Lower shell of a toy gyroscope head; its insides should stay visible. Heights are from the seam, radii from the spin axis.

- Upper shell: inner radius 59.4, flat front at y −51, 1.6 mm screw pilots at radius 55 on the diagonals, six 10.2 mm side tubes centred at +3.3. At the front a lower lip, 22 mm wide, dips to −3. A bush in the crown takes the upper tip of the motor's shaft.
- Motor: 23.8 × 30.5 mm, underside at −17; its shaft carries a 6.2 mm pinion down to −25.9, which a crown gear meets from one side.
- Three LR03 cells (10.5 × 44.5 mm), 8.4 mm contacts, switch, fuse. A 70.5 mm cover closes them at −7.
- Motor cover: radius 35, at +10, on four 2 mm screws.
- Flywheel: radius 48.5, rim down to −1.
- Body bracket: top at −8.5, 7.8 mm holes at radius 40 on the diagonals, each wider below a ledge 4.3 mm down. It plugs on by hand, one way round.

A hand presses with 30 N from above. 60,000 a year.

Clear PC shows the works and is tough enough for sprung pegs; one moulding replaces a chassis and a shell.

The motor stands in a central hub, and the cells lie round it in a triangle of 11 × 46 mm bays. Shoulders before each plus contact admit only a cell's nub.

Four slit pegs hang at radius 40. Two tongues on each carry a 0.19 mm ramped bead, so that a hand can pull the body off again. A 2 mm key on the hub lets the bracket on one way only.

Below the hub a slotted nose guards the pinion, and a prong behind the slot keeps the crown gear in mesh.

A 1.5 mm lip guides the upper shell on with 0.15 mm of play all round; within that play the shaft's tip centres the shell by its bush, before the screws are tightened. The lip is left out at the side tubes. Ring and radial ribs stiffen the flat underside. Posts rise to +10 for the motor cover.

CAD program (CadQuery, mm):

```python
"""Dish."""

from math import atan2, cos, degrees, hypot, radians, sin, tan
import cadquery as cq

DRAFT, FINE_DRAFT = 1, 0.6
LEAD_IN, RIB = 0.3, 1.2
PRESS = 0.06
LOOSE_PLAY = 0.4
HOLE_PITCH, SOCKET_BORE, SOCKET_D = 10, 7.8, 10.2  # holes of the building system
DIAGONALS = (45, 135, 225, 315)
PILOT_D = 1.6
CLEAR_D = 2.3
BOSS_D = 4.4
SCREW_L = 7
HEAD_R, HEAD_WALL, FACE_Y = 61, 1.6, 51
SMILE_W, SMILE_H = 22, 3
SIDE_SOCKET_X, SIDE_SOCKET_Z = 63, 3.3
SHELL_SCREW_R = 55
DISH_BAND, DISH_CONE, DECK_R = -4, (48.6, -7.4), 48
DECK_LOW, DECK_TOP, DISH_FOOT = -7, -5.5, -8.5
DISH_RINGS, DISH_RIBS = ((35.6, 37.2), (39, 40.2), (47.2, 48.8)), 12
SOCKET_RIB_X, SOCKET_RIB_TOP = 50.5, -2.2  # two ribs under each row of side sockets
LIP_H, LIP_T, LIP_PLAY, LIP_GAP = 1.5, 1.2, 0.15, 34  # the gap leaves the side sockets free
FACE_STOP_W, FACE_STOP_T, FACE_STOP_TOP = 6, 1, -2  # behind the smile: a thumb can't press the flat face onto the flywheel
PEG_R, PEG_L, PEG_BORE = 40, 5.5, 5.4
PEG_LEDGE, PEG_BEAD, PEG_SLITS_AT, SLIT_W = 4.3, 0.19, 28, 1  # two tongues of each peg snap under a ledge: 27 N on, 39 N off in all
SCREW_WELL_D, SCREW_WELL_BORE, SCREW_WELL_LOW, SCREW_SEAT = 8, 5, -5.8, -1.5
HUB_WALL, NOSE_D, NOSE_BORE, NOSE_END = 1.4, 12.4, 9, -26
KEY_AT, KEY_R, KEY_W, KEY_LOW = 225, 17.5, 2, -16.5  # fits one arm of the bracket; a body turned the wrong way stops 8 mm short
NOSE_SLOT, NOSE_SLOT_TOP, PRONG_W = (1.6, 4.7), -22, 4.6  # the prong behind the slot holds the crown gear in mesh
BAYS = (270, 30, 150)  # three IEC LR03 cells lie in a triangle round the motor
BAY_R, BAY_L, BAY_W, BAY_ROOF, BAY_WALL, BAY_CORNER = 20.2, 46, 11, 4, 1.35, 3
GUARD_Y, GUARD_T, GUARD_GAP = 21.1, 1.2, 5.2  # two shoulders 0.3 before each plus contact: only a cell's nub reaches it
SIGN, SIGN_Y = (4, 1, 0.3), 15  # plus and minus in the roof of each bay
FORKS, FORK, FORK_SLOT = ((0, -10), (0, 10), (1, 10), (2, 10)), (4.3, 2.4), 1.1  # bay, place along it; they hold the leads
SCOOP, SCOOP_AT, SCOOP_TOP = (6, 8.5), (26, -13.5), -0.5  # lets a fingernail under the cell
CELL_Z = -1.6
POSTS = ((20, 90), (20, 210), (20, 330), (31, 291))  # radius, azimuth; they carry the motor cover, the last beside the switch
POST_D = 4.2
POST_CORE_TOP = 1.6
POST_WEB = (11, 3.5)
COVER_T = 1.4
COVER_SCREW_AT, COVER_SCREW_R, COVER_BOSS_D = 30, 31.3, 6
CAPTIVE_L = 8
INSERT = (3, 3)
COVER_CUP_D, COVER_SEAT, COVER_CUP_TOP = 6.8, -6.6, -5.4
TAB_W, TAB_T, TAB_R = 7, 1.2, (32.5, 37)
SWITCH = (11, 5.6, 5.5)
SWITCH_Y = -30
KNOB_SLOTS = ((7, 4), (9, 4.6))
FUSE_AT = 150
FUSE_R = 28.7
FUSE_D = 7.4
FUSE_T = 3
POCKET_H, POCKET_WALL, POCKET_PLAY = 3, 1.4, 0.1
STRIP_T = 0.2
CONTACT_L = 10.8
TAG_W = 2.6
TAG_L = 5.7
TAG_SLOT = (1.4, 0.7)
CONTACT_LOW = BAY_ROOF - CONTACT_L
MOTOR_D = 23.8
MOTOR_BOSS = (6.2, 1.5)
MOTOR_LOW = -17
MOTOR_EDGE = 0.5
LID_LOW = 10


def polar(radius, angle):
    return radius * cos(radians(angle)), radius * sin(radians(angle))


def level(z):
    return cq.Workplane("XY", origin=(0, 0, z))


def turned(part, angle):
    return part.rotate((0, 0, 0), (0, 0, 1), angle)


def revolved(points, angle=360):
    """A profile of radius and height, turned about the z axis."""
    return cq.Workplane("XZ").polyline(points).close().revolve(angle, (0, 0, 0), (0, 1, 0))


def copies(solid, places):
    return cq.Workplane(obj=cq.Compound.makeCompound([solid.moved(cq.Location((x, y, 0))) for x, y in places]))


def blocks(width, length, places, z, amount, angle):
    """Boxes with draft from the level z: they narrow on their way, or widen if the angle is negative."""
    step = abs(amount) * tan(radians(angle))
    if step < 0:  # start at the wide end
        return blocks(width - 2 * step, length - 2 * step, places, z + amount, -amount, -angle)
    plane = cq.Plane(origin=(0, 0, z), xDir=(1, 0, 0), normal=(0, -1 if amount > 0 else 1, 0))
    block = cq.Workplane(plane).wedge(
        width, abs(amount), length, step, step, width - step, length - step, centered=(True, False, True)
    )
    return copies(block.val(), places)


def cones(diameter, places, z, amount, angle):
    """Round studs with draft from the level z: they narrow on their way, or widen if the angle is negative."""
    end = diameter / 2 - abs(amount) * tan(radians(angle))
    way = cq.Vector(0, 0, 1 if amount > 0 else -1)
    return copies(cq.Solid.makeCone(diameter / 2, end, abs(amount), cq.Vector(0, 0, z), way), places)


def ring(inner, outer, z, amount, angle):
    """A ring whose wall narrows from the level z on, or widens if the angle is negative."""
    step = abs(amount) * tan(radians(angle))
    return revolved([(inner, z), (outer, z), (outer - step, z + amount), (inner + step, z + amount)])


def face_plane(inset=0.0, lean=DRAFT):
    """The flat face, looking forward; its x is the robot's and its y points up."""
    return cq.Plane(origin=(0, inset - FACE_Y, 0), xDir=(1, 0, 0), normal=(0, -cos(radians(lean)), sin(radians(lean))))


def smile(grow, depth):
    """The lower lip of the face."""
    radius = (SMILE_W**2 / 4 + SMILE_H**2) / (2 * SMILE_H)
    room = cq.Workplane(face_plane()).center(0, -SMILE_H).rect(2 * SMILE_W, 2 * SMILE_H + 2).extrude(depth, both=True)
    return cq.Workplane(face_plane()).center(0, radius - SMILE_H).circle(radius + grow).extrude(depth, both=True).intersect(room)


def dish_body(inset):
    """The dish as a solid, inset from its underside, with the hub that carries the motor."""
    share, slope = inset / HEAD_WALL, tan(radians(DRAFT))
    deck, floor = DECK_LOW + share * (DECK_TOP - DECK_LOW), MOTOR_LOW - HUB_WALL * (1 - share)
    edge = HUB_WALL + share * (MOTOR_EDGE - POCKET_PLAY - HUB_WALL)
    hub, top = MOTOR_D / 2 + POCKET_PLAY + HUB_WALL * (1 - share), LIP_H * 2 * bool(inset)
    points = [
        (0, floor),
        (hub - edge, floor),
        (hub, floor + edge),
        (hub + (deck - floor) * slope, deck),
        (DECK_R, deck),
        (DISH_CONE[0], max(deck, DISH_CONE[1] + inset) if inset else DISH_CONE[1]),
        (HEAD_R - inset + DISH_BAND * slope, DISH_BAND + inset * 0.75),
        (HEAD_R - inset + top * slope, top),
        (0, top),
    ]
    front = cq.Workplane(face_plane(inset, -DRAFT)).rect(4 * HEAD_R, 4 * HEAD_R).extrude(HEAD_R)
    return revolved(points).cut(front)


def bay(grow, low=DECK_LOW):
    """One cell's bay, on +x: its room, or with grow the room and its walls."""
    more = 2 * grow + 2 * tan(radians(FINE_DRAFT)) * (CELL_Z - low)
    solid = blocks(BAY_W + more, BAY_L + more, [(BAY_R, 0)], low, BAY_ROOF + grow - low, FINE_DRAFT)
    return solid.faces(">Z").edges("|Y").fillet(BAY_CORNER + grow)


def scoop(grow, low=DECK_LOW):
    """The finger room beside the bay on +x, or with grow the room and its walls."""
    return blocks(SCOOP[0] + 2 * grow, SCOOP[1] + 2 * grow, [SCOOP_AT], low, SCOOP_TOP + grow - low, DRAFT)


def guards():
    """The shoulders before the plus contact of the bay on +x; the contact slides in behind them."""
    width = (BAY_W + BAY_WALL - GUARD_GAP) / 2
    places = [(BAY_R + side * (GUARD_GAP + width) / 2, -GUARD_Y - GUARD_T / 2) for side in (1, -1)]
    ribs = blocks(width, GUARD_T, places, DECK_LOW, BAY_ROOF + BAY_WALL - DECK_LOW, -FINE_DRAFT)
    return ribs.intersect(bay(BAY_WALL / 2))


def signs():
    """Plus and minus in the roof of the bay on +x."""
    length, width, height = SIGN
    bars = level(BAY_ROOF).pushPoints([(BAY_R, -SIGN_Y), (BAY_R, SIGN_Y)]).rect(length, width).extrude(-height)
    return bars.union(level(BAY_ROOF).center(BAY_R, -SIGN_Y).rect(width, length).extrude(-height))


def peg():
    """A slit tube that hangs from z = 0; its two tongues lie on x and carry a bead each."""
    root, slope = SOCKET_BORE / 2, tan(radians(FINE_DRAFT))
    ledge, tip, crest = root - slope * PEG_LEDGE, root - slope * PEG_L, root + PEG_BEAD
    bead = [
        (ledge - LEAD_IN, -PEG_LEDGE),
        (ledge, LEAD_IN / 10 - PEG_LEDGE),
        (crest, -PEG_LEDGE - PEG_BEAD),
        (crest, -PEG_LEDGE - PEG_BEAD - LEAD_IN),
        (tip - LEAD_IN / 2, -PEG_L),
    ]
    solid = revolved([(0, 0), (root, 0), (tip, LEAD_IN - PEG_L), (tip - LEAD_IN / 2, -PEG_L), (0, -PEG_L)])
    for angle in (0, 180):
        solid = solid.union(turned(revolved(bead, 2 * PEG_SLITS_AT), angle - PEG_SLITS_AT))
    # The four slits that free the tongues
    slits = blocks(root - 1, SLIT_W, [(end * (root - LEAD_IN), 0) for end in (1, -1)], 0, -PEG_L, -FINE_DRAFT)
    for angle in (-PEG_SLITS_AT, PEG_SLITS_AT):
        solid = solid.cut(turned(slits, angle))
    return solid


def contact_plane(end):
    """Where a contact lies on the end wall of the bay on +x: its x points up, its z to the cell."""
    y = end * (BAY_L / 2 - tan(radians(FINE_DRAFT)) * (BAY_ROOF - CELL_Z))
    return cq.Plane(origin=(BAY_R, y, CONTACT_LOW), xDir=(0, 0, 1), normal=(0, -end, 0))


def face_stop():
    """A lug on the dish's front wall, lower than the flywheel; the notch for the smile cuts its front"""
    front, root = HEAD_WALL + LIP_PLAY - FACE_Y, HEAD_WALL / 2
    place = (0, front + (FACE_STOP_T - root) / 2)
    lug = blocks(FACE_STOP_W, root + FACE_STOP_T, [place], FACE_STOP_TOP, DECK_TOP - FACE_STOP_TOP, -DRAFT)
    return lug.faces(">Z").edges("<Y").chamfer(root + LEAD_IN)


def rim_notches():
    """What the dish's rim leaves free for the side sockets and the lower lip."""
    notches = smile(LIP_PLAY, HEAD_WALL + LIP_PLAY)
    for side in (1, -1):
        for k in (-1, 0, 1):
            socket = cq.Workplane("YZ", origin=(side * SHELL_SCREW_R, k * HOLE_PITCH, SIDE_SOCKET_Z))
            notches = notches.union(socket.circle(SOCKET_D / 2 + 2 * LIP_PLAY).extrude(side * HOLE_PITCH))
    return notches


def tab_window():
    """Lets the cell cover's tab lie on the inner ring rib"""
    window = level(DECK_LOW).center(sum(TAB_R) / 2, 0).rect(TAB_R[1] - TAB_R[0] + TAB_T, TAB_W + TAB_T / 2)
    return turned(window.extrude(DECK_TOP - DECK_LOW), COVER_SCREW_AT + 180)


def make_lip():
    """Pilots the dome."""
    lip_out = HEAD_R - HEAD_WALL - LIP_PLAY
    lip = revolved([
        (lip_out - LIP_T - (LIP_H - DISH_BAND) * tan(radians(DRAFT)), DISH_BAND + LEAD_IN),
        (lip_out + HEAD_WALL / 2, DISH_BAND + 2 * LEAD_IN),
        (lip_out + HEAD_WALL / 2, 0),
        (lip_out, 0),
        (lip_out, LIP_H - LEAD_IN),
        (lip_out - LEAD_IN, LIP_H),
        (lip_out - LIP_T, LIP_H),
    ])
    front = cq.Workplane("XZ", origin=(0, 2 * HEAD_WALL - FACE_Y, 0)).rect(4 * HEAD_R, 4 * HEAD_R).extrude(HEAD_R)
    lip = lip.cut(front)
    for angle in DIAGONALS:
        gap = level(0).center(SHELL_SCREW_R, 0).rect(SCREW_WELL_D * 2, BOSS_D).extrude(LIP_H)
        lip = lip.cut(turned(gap, angle))
    return lip.cut(level(0).rect(2 * SIDE_SOCKET_X, LIP_GAP).extrude(LIP_H))


def underside_ribs(pegs):
    """Ring ribs, radial ribs, and the pads of the four pegs with two struts each."""
    height = DECK_LOW - DISH_FOOT + LEAD_IN
    draft = DISH_FOOT, height, -2 * DRAFT
    (bore, near), middle, (far, rim) = DISH_RINGS
    ribs = cones(2 * near, [(0, 0)], *draft)  # a disc, bored last
    ribs = ribs.union(ring(*middle, *draft)).union(ring(far, rim, *draft))
    for place in pegs:
        ribs = ribs.union(cones(SOCKET_D, [place], *draft))
    radial = blocks(far - near + RIB, RIB, [((near + far) / 2, 0)], *draft)
    for k in range(DISH_RIBS):
        ribs = ribs.union(turned(radial, k * 360 / DISH_RIBS))
    for angle in DIAGONALS:
        for side in (1, -1):
            start, end = polar(PEG_R, angle), polar((far + rim) / 2, angle + side * 180 / DISH_RIBS)
            dx, dy = end[0] - start[0], end[1] - start[1]
            strut = turned(blocks(hypot(dx, dy), RIB, [(0, 0)], *draft), degrees(atan2(dy, dx)))
            ribs = ribs.union(strut.translate((start[0] + dx / 2, start[1] + dy / 2, 0)))
    return ribs.cut(cones(2 * bore, [(0, 0)], DISH_FOOT, height, 2 * DRAFT))


def make_dish():
    screws, pegs = [polar(SHELL_SCREW_R, a) for a in DIAGONALS], [polar(PEG_R, a) for a in DIAGONALS]
    posts, cover_screw = [polar(*post) for post in POSTS], [polar(COVER_SCREW_R, COVER_SCREW_AT)]

    places = [(side * (SOCKET_RIB_X + HEAD_R) / 2, y * HOLE_PITCH / 2) for side in (1, -1) for y in (1, -1)]
    socket_ribs = blocks(HEAD_R - SOCKET_RIB_X, RIB, places, SOCKET_RIB_TOP, DECK_LOW - SOCKET_RIB_TOP, -DRAFT)
    socket_ribs = socket_ribs.intersect(dish_body(HEAD_WALL / 2))

    dish = dish_body(0).cut(dish_body(HEAD_WALL))
    dish = dish.union(make_lip()).union(socket_ribs).union(face_stop()).cut(rim_notches())

    # Underside: ring ribs, radial ribs, and the four pegs for the bracket with two struts each.
    dish = dish.union(underside_ribs(pegs))
    one_peg = peg().translate((PEG_R, 0, DISH_FOOT))
    for angle in DIAGONALS:
        dish = dish.union(turned(one_peg, angle))
    dish = dish.cut(cones(PEG_BORE, pegs, DECK_LOW, DISH_FOOT - PEG_L - DECK_LOW, -FINE_DRAFT))

    # Wells of the four shell screws.
    dish = dish.union(cones(SCREW_WELL_D, screws, 0, SCREW_WELL_LOW, -FINE_DRAFT))
    dish = dish.cut(cones(SCREW_WELL_BORE, screws, SCREW_SEAT, DECK_LOW, -DRAFT))
    dish = dish.cut(level(0).pushPoints(screws).circle(CLEAR_D / 2).extrude(SCREW_SEAT))

    # Key on the hub
    root = (MOTOR_D + HUB_WALL) / 2 + POCKET_PLAY
    key = blocks(KEY_R - root, KEY_W, [((KEY_R + root) / 2, 0)], KEY_LOW, DECK_LOW - KEY_LOW, -FINE_DRAFT)
    dish = dish.union(turned(key, KEY_AT))

    # Nose round the pinion, slotted for the crown gear.
    hub_low, (near, far) = MOTOR_LOW - HUB_WALL, NOSE_SLOT
    dish = dish.union(ring(NOSE_BORE / 2, NOSE_D / 2, hub_low, NOSE_END - hub_low, FINE_DRAFT))
    slot_h = NOSE_END - NOSE_SLOT_TOP
    slot = blocks(NOSE_D / 2, NOSE_D + 1, [(near + NOSE_D / 4, 0)], NOSE_SLOT_TOP, slot_h, -FINE_DRAFT)
    prong = blocks(NOSE_D / 2, PRONG_W, [(far + NOSE_D / 4, 0)], NOSE_SLOT_TOP, slot_h, FINE_DRAFT)
    dish = dish.cut(slot.cut(prong))
    ramp = [(far - LEAD_IN, NOSE_END), (far + 2 * LEAD_IN, NOSE_END), (far - LEAD_IN, NOSE_END + 6 * LEAD_IN)]
    dish = dish.cut(cq.Workplane("XZ").polyline(ramp).close().extrude(PRONG_W, both=True))
    dish = dish.cut(level(hub_low).circle((MOTOR_BOSS[0] + POCKET_PLAY) / 2).extrude(HUB_WALL))
    dish = dish.cut(cones(MOTOR_D + LOOSE_PLAY + 2 * LEAD_IN, [(0, 0)], DECK_TOP, -1.5 * LEAD_IN, 45))

    # Cell bays, pockets for switch and fuse, posts and the cover's boss
    for room in (bay, scoop):
        for angle in BAYS:
            dish = dish.union(turned(room(BAY_WALL, DECK_TOP), angle))
    for size, radius, angle in ((SWITCH[1::-1], -SWITCH_Y, BAYS[0]), ((FUSE_T, FUSE_D), FUSE_R, FUSE_AT)):
        width, length = (s + 2 * POCKET_PLAY for s in size)
        walls = level(DECK_TOP).center(radius, 0).rect(width + 2 * POCKET_WALL, length + 2 * POCKET_WALL).extrude(POCKET_H)
        pocket = level(DECK_TOP).center(radius, 0).rect(width, length).extrude(POCKET_H)
        dish = dish.union(turned(walls, angle)).cut(turned(pocket, angle))
    dish = dish.cut(level(DECK_LOW).center(0, SWITCH_Y).rect(*KNOB_SLOTS[0]).extrude(DECK_TOP - DECK_LOW))
    dish = dish.union(cones(POST_D, posts, LID_LOW, DECK_TOP - LID_LOW, -DRAFT))
    for radius, angle in POSTS[:3]:
        web = blocks(POCKET_WALL, POST_WEB[0], [(radius, 0)], POST_WEB[1], DECK_TOP - POST_WEB[1], -FINE_DRAFT)
        dish = dish.union(turned(web, angle))
    roof = BAY_ROOF + BAY_WALL
    for k, y in FORKS:
        prongs = [(BAY_R + side * (FORK[0] + FORK_SLOT) / 4, y) for side in (1, -1)]
        fork = blocks((FORK[0] - FORK_SLOT) / 2, FORK[1], prongs, roof, LID_LOW - LEAD_IN - roof, FINE_DRAFT)
        dish = dish.union(turned(fork, BAYS[k]))
    dish = dish.cut(level(LID_LOW).pushPoints(posts).circle(PILOT_D / 2).extrude(-SCREW_L))
    dish = dish.cut(cones(CLEAR_D, posts, DECK_LOW, POST_CORE_TOP - DECK_LOW, FINE_DRAFT))

    cup_r, boss_top = (COVER_CUP_D + LOOSE_PLAY) / 2, COVER_SEAT + CAPTIVE_L
    dish = dish.union(level(DECK_TOP).pushPoints(cover_screw).circle(cup_r + RIB).extrude(COVER_CUP_TOP + COVER_T - DECK_TOP))
    dish = dish.union(cones(COVER_BOSS_D, cover_screw, boss_top, DECK_TOP - boss_top, -FINE_DRAFT))
    dish = dish.cut(level(DECK_LOW).pushPoints(cover_screw).circle(cup_r).extrude(COVER_CUP_TOP - DECK_LOW))
    dish = dish.cut(level(boss_top).pushPoints(cover_screw).circle(CLEAR_D / 2).extrude(-CAPTIVE_L))
    dish = dish.cut(level(boss_top).pushPoints(cover_screw).circle(INSERT[0] / 2).extrude(-INSERT[1]))
    dish = dish.cut(tab_window())

    for angle in BAYS:
        for room in (bay, scoop):
            dish = dish.cut(turned(room(0), angle))
        for detail in (guards, signs):
            dish = dish.union(turned(detail(), angle))
        for end in (1, -1):
            for width, depth in ((TAG_W - PRESS, STRIP_T), TAG_SLOT):
                slot = cq.Workplane(contact_plane(end)).center(CONTACT_L + BAY_WALL, 0).rect(TAG_L, width).extrude(depth)
                dish = dish.cut(turned(slot, angle))
    return dish


result = make_dish()
```
